- Covers the live line side of an indoor switch box. It stays on while fuses are changed and comes off only with a tool.
- Zero: the box's lower left front corner; x right, y back, z up (mm).
- It closes the opening from z 25 to 438, between the left wall's flange (x 0 to 26, face at y 0) and a post (x 293 to 353, face at y 2). The sheets below and above the opening have their faces at y 0.
- 5.5 mm screws: x 12, z 46 and 410; x 333, z 73 and 403; x 192, z 448.5.
- The fuse door starts at x 341.
- A steel padlock bracket sits on its front at y −12, with a foot from x 267 to 317, z 395 to 429. A locked handle can pull it to the right with 930 N (300 N × 272 mm / 88 mm), 20 mm in front of the foot.
- 1,500 a year.

This is a shallow tray of 1.5 mm DC01 steel, laser-cut, bent and powder coated. Its face stands at y −12, where the padlock bracket needs it, and the four folded sides stiffen the thin sheet.

The tray runs from z 20 to 440, so it laps the sheet below the opening by 5 mm and the one above by 2 mm. The side flanges lie at different depths: the left one on the wall at y 0, the right one 2 mm deeper on the post. The right flange ends at x 340, 1 mm short of the door. A 16 mm tab, turned up from the top side, takes the fifth screw.

The bracket is spot-welded on before coating. Its foot ends 7 mm from the right fold and 11 mm from the top one, so the tray's stiffest corner takes the 930 N. How well the thin sheet holds there is to be tested.

CAD program (OpenSCAD, mm):

```openscad
// Line cover.

$fn = 96;

WALL = 2;
LIP = 25;                 // lower and upper edge of the front opening
STRIP = 438;
MIDDLE = 238;             // level of the door's centre and the middle pole
CLEAR = 6;
SKIN = 1.5;
PROUD = 12;
COVER_X = [21, 324];
COVER_Z = [20, 440];
COVER_TAB = 192;
CATCH_PITCH = 330;
eps = 0.01;

CATCH_Z = [for (side = [-1, 1]) MIDDLE + side * CATCH_PITCH / 2];
COVER_SCREWS = [
    for (z = [46, 410]) [12, -SKIN, z],
    for (z = CATCH_Z) [COVER_X[1] + 9, WALL - SKIN, z],
    [COVER_TAB, -SKIN, COVER_Z[1] + 8.5]
];

// Unit vector to the left of the way from a to b.
function left_of(a, b) = [a.y - b.y, b.x - a.x] / norm(b - a);

// Arc round the bend at p, d to the left of the line; m and n point left before and after it.
function bend(p, m, n, t, d) =
    let (turn = sign(cross(m, n)),
         r = turn > 0 ? 2 * t : t,
         centre = p + turn * r * (m + n) / (1 + m * n),
         from = atan2(m.y, m.x),
         sweep = turn * acos(m * n),
         steps = $fn / 4)
    [for (i = [0:steps])
        let (a = from + sweep * i / steps)
        centre - (turn * r - d) * [cos(a), sin(a)]];

// The line through the points with its bends rounded, moved d to the left.
function bent_line(points, t, d) =
    let (last = len(points) - 1)
    [
        points[0] + d * left_of(points[0], points[1]),
        for (i = [1:last - 1])
            each bend(points[i], left_of(points[i - 1], points[i]),
                      left_of(points[i], points[i + 1]), t, d),
        points[last] + d * left_of(points[last - 1], points[last])
    ];

// Sheet, t thick, on the left of a line through the points, from start to end across the plane.
// The inner radius of its bends is t.
module bent(points, t, start, end) {
    line = bent_line(points, t, 0);
    other = bent_line(points, t, t);
    translate([0, 0, start])
        linear_extrude(end - start)
            polygon(concat(line, [for (i = [len(other) - 1:-1:0]) other[i]]));
}

// A box between two x, two y and two z.
module block(xs, ys, zs) {
    translate([xs[0], ys[0], zs[0]])
        cube([xs[1] - xs[0], ys[1] - ys[0], zs[1] - zs[0]]);
}

// Holes from the front, each starting at its place.
module holes(d, places, depth) {
    for (place = places)
        translate(place)
            rotate([-90, 0, 0])
                translate([0, 0, -eps])
                    cylinder(d = d, h = depth + 2 * eps);
}

module cover() {
    left = COVER_X[0];
    right = COVER_X[1];
    low = COVER_Z[0];
    high = COVER_Z[1];
    hat = [[3, -SKIN], [left, -SKIN], [left, -PROUD], [right, -PROUD],
           [right, WALL - SKIN], [right + 16, WALL - SKIN]];

    difference() {
        union() {
            difference() {
                union() {
                    bent(hat, SKIN, LIP + 1, STRIP - 2);
                    rotate([90, 0, 90])
                        bent([[0, high], [-PROUD, high], [-PROUD, low], [0, low]],
                             SKIN, left + 4, right - 4);
                }
                block([COVER_TAB - 10, COVER_TAB + 10], [-4.5, eps], [high - SKIN - eps, high + eps]);
            }
            rotate([90, 0, 90])
                bent([[-SKIN, high + 15], [-SKIN, high], [-6, high]],
                     SKIN, COVER_TAB - 8, COVER_TAB + 8);
        }
        holes(CLEAR, COVER_SCREWS, SKIN);
    }
}

cover();
```
